Your part carries the upper end of the closing springs in a cable-driven prosthetic hand, outside the frame. It also clamps the frame's side plate to the finger axle.

Distances are from the plate's outer face, along the axle:

- The axle ends in an M4 male thread that stands out 5.2 mm through the plate.
- The springs' strut has an eye 8 mm wide with a 5.1 mm bore. Its middle is at 10.8 mm. It rocks a few degrees at every grip and must come off for service.
- A guard wire has a flat end with a 3.2 mm hole. It seats at 23.6 mm and is held by an M3 screw that reaches 4.8 mm in.

The strut pushes across the axle with up to 188 N. Soft skin lies all round. It is fitted with a spanner. 1,500 a year.

This is a cap nut with a journal on its nose. I turn it from tempered 42CrMo4 and nickel plate it.

The body is 8 mm in diameter and 6.7 mm long, with an M4 thread 6.3 mm deep for the 5.2 mm stub. Two flats, 7 mm apart, take the spanner. The strut tries to tip it with 188 × 10.8 = 2,030 N mm. About 580 N of clamp across the flats resists that, which an M4 gives easily.

The journal is 4.98 mm, a running fit in the eye. Its weakest point is just past the shoulder, where the tapping drill still reaches in: 188 × 4.15 / 9.8 = 80 MPa. A groove for a snap clip beyond the eye lets the strut come off without unscrewing the post. The nose runs on to 23.6 mm and is tapped M3, 5.6 mm deep, for the guard wire.

The part in CadQuery (millimetres):

```python
"""Spring post. A cap nut on the finger axle. It carries the head of the strut, and the guard wire is screwed to its end."""

import cadquery as cq

RUN = 0.02
LEAD = 0.3
PLATE_T = 2.66
CLIP_GROOVE_D = 3.2
CLIP_T = 0.6
CLIP_PLAY = 0.15
GROOVE_PLAY = 0.05
SCREW_D = 3
SCREW_PITCH = 0.5
TAP_RUN_OUT = 1.5
STRUT_EYE_D = 8
POST_D = 5
POST_BODY_D = 8
POST_FLATS = 7
POST_NOSE = 8
POST_TAP_DEPTH, NOSE_TAP_DEPTH = 6.3, 5.6
POST_THREAD = 4
POST_PITCH = 0.7
FRAME_X = -9.5
FRAME_GAP = 24
SPRING_X = 16
INNER_X1 = FRAME_X + FRAME_GAP / 2
OUTER_X1 = INNER_X1 + PLATE_T
STRUT_X0, STRUT_X1 = SPRING_X - STRUT_EYE_D / 2 - CLIP_PLAY, SPRING_X + STRUT_EYE_D / 2 + CLIP_PLAY
POST_END_X = STRUT_X1 + CLIP_T + POST_NOSE

# turned body and post, with a lead at both ends
post = (
    cq.Workplane("XY")
    .circle(POST_BODY_D / 2)
    .extrude(STRUT_X0 - OUTER_X1)
    .faces(">Z")
    .workplane()
    .circle((POST_D - RUN) / 2)
    .extrude(POST_END_X - STRUT_X0)
    .faces("<Z or >Z")
    .edges()
    .chamfer(LEAD)
)

clip_groove = (
    cq.Workplane("XY", origin=(0, 0, STRUT_X1 - OUTER_X1))
    .circle(POST_BODY_D / 2)
    .circle(CLIP_GROOVE_D / 2)
    .extrude(CLIP_T + GROOVE_PLAY)
)
post = post.cut(clip_groove)

# tapped holes: thread, then the tap drill beyond it
post = (
    post.faces("<Z").workplane().hole(POST_THREAD, POST_TAP_DEPTH)
    .faces("<Z").workplane().hole(POST_THREAD - POST_PITCH, POST_TAP_DEPTH + TAP_RUN_OUT)
    .faces(">Z").workplane().hole(SCREW_D, NOSE_TAP_DEPTH)
    .faces(">Z").workplane().hole(SCREW_D - SCREW_PITCH, NOSE_TAP_DEPTH + TAP_RUN_OUT)
)

# flats
flats = cq.Workplane("XY").box(POST_FLATS, 2 * POST_BODY_D, POST_END_X - OUTER_X1, centered=(True, True, False))

result = post.intersect(flats)
```
